- Carries a drone's main power socket and its status lamp behind a small hatch in the nose. The shell there comes off, so both must be held by the frame.
- Datum: top face and straight front edge of the lower frame plate, 1.9 mm aluminium, on the centreline.
- Both units mount from behind on an upright face 70 mm ahead of that edge.
- Power socket: nose 14 mm wide and 28 high, centred 40 mm up; two M3 threads, 26 mm apart, level with its centre.
- Lamp: nose 15 mm wide and 8 high, centred 14 mm up; two M3 threads, 26 mm apart, level with its centre.
- Load: a hand pushes or pulls the power key with up to 50 N.
- Damp air; 100 a year.

The units sit 70 mm ahead of the plate, so an angle with one bend reaches them with the fewest parts. It is cut by laser from 2.28 mm 5052-H32, which bends without cracking at the 2.5 mm inside radius, and needs no tool of its own.

The level leg overlaps the plate by 17 mm, with two M4 screws 36 mm apart. The upright leg is 64 mm high and 56 wide. Its windows leave 0.3 mm round the power socket and 0.5 round the lamp, and four 3.4 mm holes take their screws from the front.

The stress is highest at the level leg's two screw holes, where 47 mm of width remain. A push of 50 N on the key acts 39 mm above the middle of that sheet: 1,950 / (47 x 2.28² / 6) = 48 MPa, well below the sheet's yield of about 190. All free corners have a 3 mm radius, for the fitter's hands.

The part in build123d (millimetres):

```python
"""Service bracket. The nose points to -y; the lower plate's top face lies at z = -20 and its front edge at y = -210."""

from build123d import *

CLEAR = {3: 3.4, 4: 4.5, 5: 5.5, 6: 6.6}
PLATE_GAP = 40
PLATE_IN = PLATE_GAP / 2
SHEET_T = 2.28
SHEET_R = 2.5
SHEET_CORNER = 3
WINDOW_R = 0.5
SERVICE_W, SERVICE_Y, SERVICE_TOP, SERVICE_FROM = 56, -280, 44, -193
SERVICE_SCREWS, KEY_Z, LAMP_Z = [(-18, -201), (18, -201)], 20, -6
MAIN_W = 28
MAIN_H = 14


class Round(BasePartObject):
    """A cylinder of diameter d along z, from low to high."""

    def __init__(self, d, low, high, mode=Mode.ADD):
        super().__init__(Solid.make_cylinder(d / 2, high - low, Plane.XY.offset(low)), mode=mode)


def bent_strip(width, start, corner, end):
    """A right-angled strip across x; the points (y, z) run along its inside."""
    first, second = (Vector(*start) - Vector(*corner)).normalized(), (Vector(*end) - Vector(*corner)).normalized()
    heel = Vector(*corner) - (first + second) * SHEET_T
    with BuildPart() as strip:
        with BuildSketch(Plane.YZ) as side:
            Polygon(start, corner, end, *[(p.X, p.Y) for p in (Vector(*end) - first * SHEET_T, heel, Vector(*start) - second * SHEET_T)], align=None)
            fillet(side.vertices().sort_by_distance(corner)[0], SHEET_R)
            fillet(side.vertices().sort_by_distance(heel)[0], SHEET_R + SHEET_T)
        extrude(amount=width / 2, both=True)
        fillet(strip.edges().filter_by(GeomType.LINE).filter_by(lambda e: abs(e.length - SHEET_T) < 0.01), SHEET_CORNER)
    return strip.part


KEY_SCREWS = [(side * 13, KEY_Z) for side in (-1, 1)]
LAMP_SCREWS = [(side * 13, LAMP_Z) for side in (-1, 1)]
SERVICE_WINDOWS = [(KEY_Z, MAIN_H + 0.6, MAIN_W + 0.6), (LAMP_Z, 16, 9)]  # z, width, height

floor = -PLATE_IN + SHEET_T
with BuildPart() as bracket:
    add(bent_strip(SERVICE_W, (SERVICE_FROM, floor), (SERVICE_Y, floor), (SERVICE_Y, SERVICE_TOP)))
    with Locations(*[(x, y, -PLATE_IN) for x, y in SERVICE_SCREWS]):
        Round(CLEAR[4], -1, 3, Mode.SUBTRACT)
    with BuildSketch(Plane.XZ.offset(-SERVICE_Y)):
        with Locations(*KEY_SCREWS, *LAMP_SCREWS):
            Circle(CLEAR[3] / 2)
        for z, width, height in SERVICE_WINDOWS:
            with Locations((0, z)):
                RectangleRounded(width, height, WINDOW_R)
    extrude(amount=SHEET_T, mode=Mode.SUBTRACT)

result = bracket.part
```
